The front legs of a 26 kg vertical-landing drone are to be one springing piece, clamped across the belly. Sizes are from the middle of the clamp.

- Seat: a straight bore of 16 mm, 84 mm long, with its axis level and 306 mm above the ground.
- The clamp has pockets for two 6 mm cross pins, lying fore and aft, 8 mm to each side of the middle.
- The feet touch the ground 308 mm to each side. Separate soles add 12 mm along each leg.
- Worst landing: 1,400 N upward on one foot.
- With both feet dragging, 275 N m tries to turn the piece in its seat.
- Wet grass, grit and stones.
- 60 a year, and no dampers.

The foot's force acts 308 − 42 = 266 mm outside the clamp, so the seat's edge sees 372 N m. The bore fixes the outside at 16 mm; wall and steel are mine to choose. A 2 mm wall gives a section modulus of 275 mm³ and 1,350 MPa. With 1.5 mm it would be 1,640.

That calls for a spring-hard alloy steel. 42CrMo4 hardened to 48 HRC yields near 1,480 MPa. The margin is thin, but this is the worst landing.

One tube with two 60° bends needs no weld in the loaded part. The bend radius is 48 mm, three diameters, which a tube bender makes without crushing the wall. The middle runs straight for 207 mm.

The two pin holes, 6.1 mm, go through fore and aft. They lie on the neutral axis of the landing load, and the pins in them stop the tube from turning. Paint keeps rust off.

The model, in build123d:

```python
"""Undercarriage bow. Its cross pins are set in with retaining compound, and stay in it when the cap comes off."""

import math
from build123d import *

LEG_D = 16
BOW_WALL = 2
LEG_BEND_R = 48
BOW_Z = 306
TRACK = 616
LEG_ANGLE = 60
FOOT_LONG = 12
PIN_D = 6
PIN_X = 8
SPANWISE = Rot(0, 90, 0)
AFTWARD = Rot(-90, 0, 0)
LEG_PINS = [Pos(s * PIN_X, 0, 0) * AFTWARD for s in (-1, 1)]
LEG_LONG = BOW_Z / math.sin(math.radians(LEG_ANGLE)) - LEG_BEND_R * math.tan(math.radians(LEG_ANGLE / 2)) - FOOT_LONG
BOW_HALF = TRACK / 2 - BOW_Z / math.tan(math.radians(LEG_ANGLE)) - LEG_BEND_R * math.tan(math.radians(LEG_ANGLE / 2))


def leg_end(straight, angle, long):
    """The end of a tube that runs along x, bends down and runs on; z points on along it."""
    return Pos(straight, 0, -LEG_BEND_R) * Rot(0, angle, 0) * Pos(long, 0, LEG_BEND_R) * SPANWISE


CUT = Mode.SUBTRACT


def boss(places, d, zs, mode=Mode.ADD):
    """A cylinder on the z axis of each place."""
    with Locations(*[(p if isinstance(p, Location) else Pos(*p)) * Pos(0, 0, sum(zs) / 2) for p in places]):
        Cylinder(d / 2, abs(zs[1] - zs[0]), mode=mode)


def bore(places, d, zs):
    boss(places, d, zs, CUT)


def bent_tube(start, straight, angle, long, wall):
    with BuildPart() as tube:
        with BuildLine() as path:
            seat = Line((start, 0, 0), (straight, 0, 0))
            knee = TangentArc(seat @ 1, leg_end(straight, angle, 0).position, tangent=(1, 0, 0))
            Line(knee @ 1, leg_end(straight, angle, long).position)
        with BuildSketch(Plane.YZ.offset(start)):
            Circle(LEG_D / 2)
            Circle(LEG_D / 2 - wall, mode=CUT)
        sweep(path=path.line)
    return tube.part


with BuildPart() as bow:
    add(bent_tube(0, BOW_HALF, LEG_ANGLE, LEG_LONG, BOW_WALL))
    mirror(about=Plane.YZ)
    bore(LEG_PINS, PIN_D + 0.1, (-LEG_D, LEG_D))

result = bow.part
```
